Two gears of a servo turn on one fixed pin, which this brief covers. Its ends lie in bushes of 2.00 mm bore: the lower from z = 0 to 2, the upper from z = 12.3 to 15.1, each closed at its outer end by the housing. The lower gear has a 2.02 mm bore and runs at up to 2,400 rpm. The upper gear, with a 2.00 mm bore between z = 4.9 and 12.15, presses sideways on the pin at the two ends of its bore, with 390 N at the lower end and 330 N at the upper when the servo stalls for a few seconds. Slack here shows at the servo's output. The pin is greased, works at −30 to 60 °C, and is needed 50,000 times a year.

Bending at stall decides the material. The lower bush takes 390 × 7.4 ÷ 10.3 + 330 × 0.15 ÷ 10.3 ≈ 285 N. Its edge is 2.9 mm from the gear's, so the moment is about 830 N·mm. A 1.99 mm pin has a section modulus of 0.774 mm³, which gives 1,070 MPa. Soft steel would stay bent; hardened 100Cr6 takes it, and its hard surface also suits the running gears.

The diameter leaves 0.01 mm in the bushes and in the upper gear, enough to push the pin in by hand and let the gear turn without adding much slack. The faster lower gear has 0.03 mm.

The housing behind the bushes traps it, so it needs no groove, head or thread. At 14.9 mm long it keeps 0.2 mm of end play and still fills 2.6 mm of the upper bush.

A plain cylinder can be cropped from wire, hardened and ground. Both ends have a 0.15 mm chamfer to find the bores.

The part in FreeCAD (millimetres):

```python
"""Centre pin."""

import FreeCAD as App
import Part
from FreeCAD import Vector

MOTOR_Z = 24
PIN_D = 1.99
PIN_CHAMFER = 0.15
END_PLAY, PIN_END_PLAY = 0.15, 0.2  # of each gear, and of each pin
LAYER_GAP = END_PLAY + 0.2  # between teeth that pass over each other
WHEEL_1_H, WHEEL_2_H, WHEEL_3_H, OUTPUT_FACE = 0.9, 1.3, 2.5, 4.4
DECK_BUSH_H, COVER_BUSH_H = 2, 2.8  # at stall the centre pin puts 30 MPa on their seats
DECK_BUSH_Z = MOTOR_Z
GEAR_1_Z = DECK_BUSH_Z + DECK_BUSH_H
WHEEL_2_Z = GEAR_1_Z + WHEEL_1_H + LAYER_GAP
GEAR_3_Z = WHEEL_2_Z + WHEEL_2_H + LAYER_GAP
TRAIN_TOP = GEAR_3_Z + OUTPUT_FACE + LAYER_GAP + WHEEL_3_H
COVER_BUSH_Z = TRAIN_TOP + END_PLAY
PIN_TOP = COVER_BUSH_Z + COVER_BUSH_H - PIN_END_PLAY
diameter = PIN_D
length = PIN_TOP - DECK_BUSH_Z
lead = PIN_CHAMFER

part = Part.makeCylinder(diameter / 2, length)
part = part.makeChamfer(lead, [e for e in part.Edges if isinstance(e.Curve, Part.Circle)])

result = part
Part.show(result)
```
